We need the piece that ties a carriage to its drive belt on a benchtop dispensing robot. There are three per machine, 900 a year.

Datum: the carriage's flat underside, at its centre.
- Belt: HTD 3M, 15 wide, 3.1 to 18.1 below the datum. Its tooth roots lie 9.17 to one side of the centreline, teeth facing inward; its back is 1.18 thick.
- The return run's teeth pass 8.2 to the other side.
- A flat steel plate, 3 thick, presses on the belt's back. It has two M3 threads 4.5 either way along, 3 above the datum.
- The carriage has a 21 x 21 window there, from 6 on the return side to 15 on the belt side, and 7 deep.
- Two M4 screws come down through the carriage, 16.5 either way along, 2 toward the belt.
- The bed is 22 below.

Peak belt pull is 135 N. The belt is endless, and the clamp is closed on it before the carriage goes on.

The belt must not slip at 135 N, so I hold it by its teeth and not by friction. Fourteen gaps at 3 mm pitch share the pull, about 10 N each. A 2 mm ball mill cuts them 1.2 deep in a 6061 block 43 long. They are open at the bottom and end in a ball at the top, above the belt's edge.

Screws through the belt would cut its cords. A head 18 long therefore rises 6.5 into the carriage's window, and the plate's two screws cross it there, clear of the belt. The head's face stands 1.08 beyond the lands between the gaps. The belt's back is 1.18, so the plate stops on the head with the belt squeezed by 0.1, however hard the screws are turned.

The M4 threads are 9 deep, with 4 mm of metal between them and the gaps.

CAD program (CadQuery, mm):

```python
"""Belt clamp. The carriage's underside, the brief's datum, lies at z = 28; the belt it grips runs on the +y side."""

import math
import cadquery as cq


def pair(half, middle=0):
    return middle - half, middle + half


PITCH = {4: 0.7}
TAP_DRILL = {4: 3.3}
CLEARANCE = {3: 3.4}
SEAT = 15
BLOCK_H = 13
BELT_PITCH = 3
PULLEY_TEETH = 20
PITCH_R = PULLEY_TEETH * BELT_PITCH / (2 * math.pi)
BELT_LAND, BELT_BACK = PITCH_R - 0.38, PITCH_R + 0.8
CARRIAGE_Z = SEAT + BLOCK_H
CLAMP_L = 42
CLAMP_LOW = 9
BELT_SQUEEZE = 0.1
CLAMP_FACE = round(BELT_BACK - BELT_SQUEEZE, 2)
CLAMP_BACK = -3
CLAMP_HEAD_L = 18
CLAMP_HEAD = (CARRIAGE_Z, 34.5)
CLAMP_SCREWS = [(x, 0) for x in pair(16.5)]
CLAMP_PLATE_SCREWS = [(x, 0) for x in pair(4.5)]
CLAMP_GROOVES, CLAMP_GROOVE_R, CLAMP_GROOVE_DEPTH, CLAMP_GROOVE_END = 14, 1, 1.2, 25.5


def tapped(body, plane, places, size, depth, run_out=3):
    """Blind threads; the tap drill goes run_out pitches deeper."""
    return (
        body.copyWorkplane(plane)
        .pushPoints(places)
        .hole(size, depth)
        .copyWorkplane(plane)
        .pushPoints(places)
        .hole(TAP_DRILL[size], depth + run_out * PITCH[size])
    )


head = cq.Workplane("XY", origin=(0, CLAMP_BACK, CLAMP_HEAD[0])).box(
    CLAMP_HEAD_L,
    CLAMP_FACE - CLAMP_BACK,
    CLAMP_HEAD[1] - CLAMP_HEAD[0],
    centered=(True, False, False),
)
clamp = (
    cq.Workplane("XY", origin=(0, CLAMP_BACK, CLAMP_LOW))
    .box(
        CLAMP_L + 1,
        BELT_LAND - CLAMP_BACK,
        CARRIAGE_Z - CLAMP_LOW,
        centered=(True, False, False),
    )
    .union(head)
)

grooves = cq.Workplane(
    "XY", origin=(0, BELT_LAND - CLAMP_GROOVE_DEPTH + CLAMP_GROOVE_R, CLAMP_GROOVE_END)
).rarray(BELT_PITCH, 1, CLAMP_GROOVES, 1)
clamp = clamp.cut(grooves.circle(CLAMP_GROOVE_R).extrude(-CLAMP_GROOVE_END))
clamp = clamp.cut(grooves.sphere(CLAMP_GROOVE_R))

clamp = tapped(clamp, cq.Workplane("XY", origin=(0, 2, CARRIAGE_Z)), CLAMP_SCREWS, 4, 9)
clamp = (
    clamp.copyWorkplane(cq.Workplane("XZ", origin=(0, CLAMP_BACK, 31)))
    .pushPoints(CLAMP_PLATE_SCREWS)
    .hole(CLEARANCE[3])
)

result = clamp
```
